The switch console in the middle of a truck's steering handle is a shell in two halves that meet on the handle's middle plane. Design the far half. Positions are (back, up) from the handle's foot.
- A fixed Ø16 bar runs across at (12, 116).
- A Ø4 throttle pin lies parallel, 17 mm below the bar. It swings ±20° about it and must stop there; a thumb can press it with 75 N.
- A throttle wing turns on the bar from 42.3 mm off the middle plane.
- Both halves share the seats of a 52 x 32 mm keypad on the back at (41, 79), a 12 mm square switch on top at (0, 146), and a Ø12 locating pin at the foot. The rubber-lined handle lies 20 mm up.
- Two 3.5 x 13 mm self-tapping screws come through 3 mm of the near half, at (-14, 48) and (18, 48).
- Knocks and hand contact, indoors. 120 a year.

PC-ABS takes knocks and holds self-cut threads. The half is a cup 42 mm deep, 0.3 mm short of the throttle wing, with 3 mm walls and 1.5° of draft, so it pulls straight off its core.

At 120 a year the mould has to stay simple. Each shared seat is split on the middle plane, and the keypad's and the switch's edges widen toward it at 3.5°. Core and cavity can then shut on each other through these windows, and no slides are needed.

A Ø16.3 hole in the end wall passes the bar. Below it, a curved slot lets the throttle pin swing and ends its travel at 20°; 75 N on 4 x 3 mm is 6 MPa.

Two bosses take the screws, with 12 mm of tapered Ø2.8 bore for the 10 mm that reach in. Behind the thread each boss is hollow from outside, so no thick lump leaves a sink mark.

The model, in CadQuery:

```python
"""Far console."""

from math import acos, cos, degrees, radians, sin, tan
import cadquery as cq

DRAFT = tan(radians(1.5))
BAR_AT = (12, 116)
BAR_D = 16
CONSOLE_HALF = 42
PEG_R = 17
THROTTLE = 20


def outline(work, corners):
    """A closed wire through corners (u, v) or (u, v, radius)."""
    points = [cq.Vector(c[0], c[1]) for c in corners]
    for k, (p, c) in enumerate(zip(points, corners)):
        run = [p]
        if len(c) > 2 and c[2]:
            a = (points[k - 1] - p).normalized()
            b = (points[(k + 1) % len(points)] - p).normalized()
            half = acos(a.dot(b)) / 2
            run = [
                p + a * (c[2] / tan(half)),
                p + (a + b).normalized() * (c[2] / sin(half) - c[2]),
                p + b * (c[2] / tan(half)),
            ]
        work = work.lineTo(run[0].x, run[0].y) if k else work.moveTo(run[0].x, run[0].y)
        if len(run) == 3:
            work = work.threePointArc(run[1], run[2])
    return work.close()


def shifted(corners, by):
    """The same corners with every edge moved to its left."""
    points, out = [cq.Vector(c[0], c[1]) for c in corners], []
    for k, (p, c) in enumerate(zip(points, corners)):
        a = (p - points[k - 1]).normalized()
        b = (points[(k + 1) % len(points)] - p).normalized()
        q = p + cq.Vector(0, 0, 1).cross(a + b) * (by / (1 + a.dot(b)))
        out.append((q.x, q.y, c[2] - by * (1 if a.cross(b).z > 0 else -1)))
    return out


def arc_slot(work, radius, width, first, last):
    def on(r, a):
        return cq.Vector(r * cos(radians(a)), r * sin(radians(a)))

    def tip(a, way):
        return on(radius, a) + on(width / 2, a + 90 * way)

    inner, outer, mid = radius - width / 2, radius + width / 2, (first + last) / 2
    start = on(outer, first)
    return (
        work.moveTo(start.x, start.y)
        .threePointArc(on(outer, mid), on(outer, last))
        .threePointArc(tip(last, 1), on(inner, last))
        .threePointArc(on(inner, mid), on(inner, first))
        .threePointArc(tip(first, -1), start)
        .close()
    )


def stop_slot(work, radius, pin, middle, swing):
    """A curved slot whose ends stop a pin at that swing either way."""
    reach = swing - degrees(0.2 / radius)
    return arc_slot(work, radius, pin + 0.4, middle - reach, middle + reach)


def spin(profile, x, z):
    """Revolves a profile (radius, y) about the line along y through (x, z)."""
    work = cq.Workplane("XY", origin=(x, 0, z))
    return outline(work, profile).revolve(360, (0, 0, 0), (0, 1, 0))


FAR = (0, 1, 0)
GUARD_W = 20
CONSOLE_WALL = 3
CONSOLE_SIDE = [(-34, GUARD_W, 5), (32, GUARD_W, 5), (46, 110, 30), (30, 146, 14), (-22, 146, 10), (-30, 100, 30)]
CONSOLE_SCREWS, WELL_FLOOR = [(-14, 48), (18, 48)], 12
WINDOW_LEAN = tan(radians(3.5))
BELLY_WINDOW = 12.2
CONSOLE_BACK = cq.Vector(
    CONSOLE_SIDE[2][0] - CONSOLE_SIDE[1][0], 0, CONSOLE_SIDE[2][1] - CONSOLE_SIDE[1][1]
).normalized()
KEYPAD = cq.Plane(
    origin=cq.Vector(CONSOLE_SIDE[1][0], 0, CONSOLE_SIDE[1][1]) + CONSOLE_BACK * 60,
    xDir=FAR,
    normal=(CONSOLE_BACK.z, 0, -CONSOLE_BACK.x),
)
KEYPAD_SIZE = (52, 32)


def console_cup(wall):
    """Half of the switch console as a solid, inside a wall of that thickness, with 1.5 degrees of draft."""
    depth = CONSOLE_HALF - wall
    sections = [
        outline(cq.Workplane("XZ", origin=(0, y, 0)), shifted(CONSOLE_SIDE, wall + y * DRAFT)).val()
        for y in (0, depth)
    ]
    cup = cq.Workplane(obj=cq.Solid.makeLoft(sections, True))
    rim = cup.faces(">Y").edges()
    return rim.fillet(wall / 2) if wall else rim.chamfer(1.5)


def console_windows():
    """The seats of the keypad, the belly switch and the hollow pin that keeps the console from turning on the bar. Each widens toward the parting."""
    u, v = (size / 2 + 0.2 for size in KEYPAD_SIZE)
    w = BELLY_WINDOW / 2
    v_mid, w_mid = v + u * WINDOW_LEAN, w + w * WINDOW_LEAN
    keypad = (
        cq.Workplane(KEYPAD)
        .workplane(offset=-6)
        .polyline([(-u, -v), (0, -v_mid), (u, -v), (u, v), (0, v_mid), (-u, v)])
        .close()
        .extrude(10)
    )
    belly = (
        cq.Workplane("XY", origin=(0, 0, 138))
        .polyline([(w, -w), (w_mid, 0), (w, w), (-w, w), (-w_mid, 0), (-w, -w)])
        .close()
        .extrude(12)
    )
    pin = cq.Workplane("XY", origin=(0, 0, GUARD_W - 4)).circle(12.2 / 2).extrude(10)
    return keypad, belly, pin


shell = console_cup(0).cut(console_cup(CONSOLE_WALL))

for x, z in CONSOLE_SCREWS:
    floor, root, bore = WELL_FLOOR, CONSOLE_HALF - CONSOLE_WALL, 1.4
    boss = [(3.7, 0), (3.8, floor - 3, 1), (6.5, floor - 3)]
    post = [(0, 0), *boss, (7.3, root, CONSOLE_WALL / 2), (9, root), (9, CONSOLE_HALF - 1), (0, CONSOLE_HALF - 1)]
    well = [(0, 0), (bore, 0), (bore - floor / 100, floor), (4, floor, 0.4), (4.8, CONSOLE_HALF), (0, CONSOLE_HALF)]
    shell = shell.union(spin(post, x, z)).cut(spin(well, x, z))

bar_origin = (BAR_AT[0], 30, BAR_AT[1])
shell = shell.cut(cq.Workplane("XZ", origin=bar_origin).circle((BAR_D + 0.3) / 2).extrude(-20))
shell = shell.cut(stop_slot(cq.Workplane("XZ", origin=bar_origin), PEG_R, 4, -90, THROTTLE).extrude(-20))

for window in console_windows():
    shell = shell.cut(window)

result = shell
```
